To back the brake off, a fitter has to lift a hidden pawl from outside, with a screwdriver and mittens on. Design the piece he pulls.

Datum is the outer face of the cap that it passes through. The cap's hole is 5.1 mm in diameter and 4.5 mm long, with a 0.5 mm chamfer outside. The pawl's back lies 12.35 mm below the datum and has a blind hole, 4.9 mm in diameter and 6.5 deep, to fix into. Between them is a spring with a 5.4 mm bore. The pawl moves outward against 14 to 17 N, 0.8 mm each time the ratchet clicks and 1.3 mm when pulled.

Salt water must not get in along the hole at any point of that travel; we can buy a 3.5 x 1 O-ring. 60,000 a year.

A pull of 17 N is nothing for steel, so the process decides: C10C wire, cold headed with its button in one piece, the groove and the pawl's end turned, then zinc plated against the salt.

The shank is 5 mm, which slides in the cap and the spring. For the pawl's hole that is too thick: 0.1 mm of interference is nearly four times the most that a heavy press fit of this size has (H7/s6, 0.027 mm), and would shave the stem or split the pawl. So its last 6 mm are turned, along with the groove, to 4.92 mm measured over the zinc, which leaves 0.02 mm of interference. The shank's length is 6 mm in the pawl, 12.35 mm to the cap's face and 1 mm more, 19.35 mm in all. That last millimetre is the gap for a screwdriver's tip under the button, which is 10 mm wide and 1.6 mm thick with rounded edges.

The O-ring's groove is 3.5 mm in diameter and 1.4 mm wide, centred 4 mm under the button. At rest that is 3 mm inside the hole, and with the pawl fully lifted 1.7 mm, so the ring never reaches the chamfer. In the 5.1 mm hole its cord is squeezed from 1 mm to 0.8 mm.

The model, in CadQuery:

```python
"""Pull stem. z = 0 is the button's underside, 1 mm outside the cap's outer face at rest; z points outward."""

import cadquery as cq

BOSS_END = 28
SLEEVE_BORE = 24
SLEEVE_D = SLEEVE_BORE - 0.1
TOOTH_DEPTH = 0.8
PAWL_L = 10
STEM_D = 5
STEM_END_D = 4.92  # over the zinc; a press fit in the pawl's 4.9 mm hole
STEM_IN = 6
PAWL_TIP = SLEEVE_D / 2 - TOOTH_DEPTH
CAP_HEAD = 4
CAP_FLOOR = 4.5
O_RING_BORE = 3.5
O_RING_GROOVE = 1.4
O_RING_AT = 4
GASKET_T = 1.5
CAP_SEAT, PAWL_BACK = BOSS_END + GASKET_T, PAWL_TIP + PAWL_L
SPRING_L = CAP_SEAT + CAP_HEAD - CAP_FLOOR - PAWL_BACK
BUTTON_D, BUTTON_T, BUTTON_GAP = 10, 1.6, 1
STEM_L = STEM_IN + SPRING_L + CAP_FLOOR + BUTTON_GAP


def ring(bore, d, height):
    return cq.Workplane("XY").circle(d / 2).circle(bore / 2).extrude(height)


r, end = STEM_D / 2, STEM_END_D / 2
stem = (
    cq.Workplane("XZ")
    .moveTo(0, -STEM_L)
    .lineTo(end - 0.4, -STEM_L)
    .lineTo(end, 0.6 - STEM_L)
    .lineTo(end, STEM_IN - STEM_L)
    .lineTo(r, STEM_IN - STEM_L)
    .lineTo(r, -0.3)
    .tangentArcPoint((0.3, 0.3))
    .lineTo(BUTTON_D / 2 - 0.4, 0)
    .tangentArcPoint((0.4, 0.4))
    .lineTo(BUTTON_D / 2, BUTTON_T - 0.8)
    .tangentArcPoint((-0.8, 0.8))
    .lineTo(0, BUTTON_T)
    .close()
    .revolve(360, (0, 0, 0), (0, 1, 0))
    .cut(ring(O_RING_BORE, BUTTON_D, O_RING_GROOVE).translate((0, 0, -O_RING_AT - O_RING_GROOVE / 2)))
)

result = stem
```
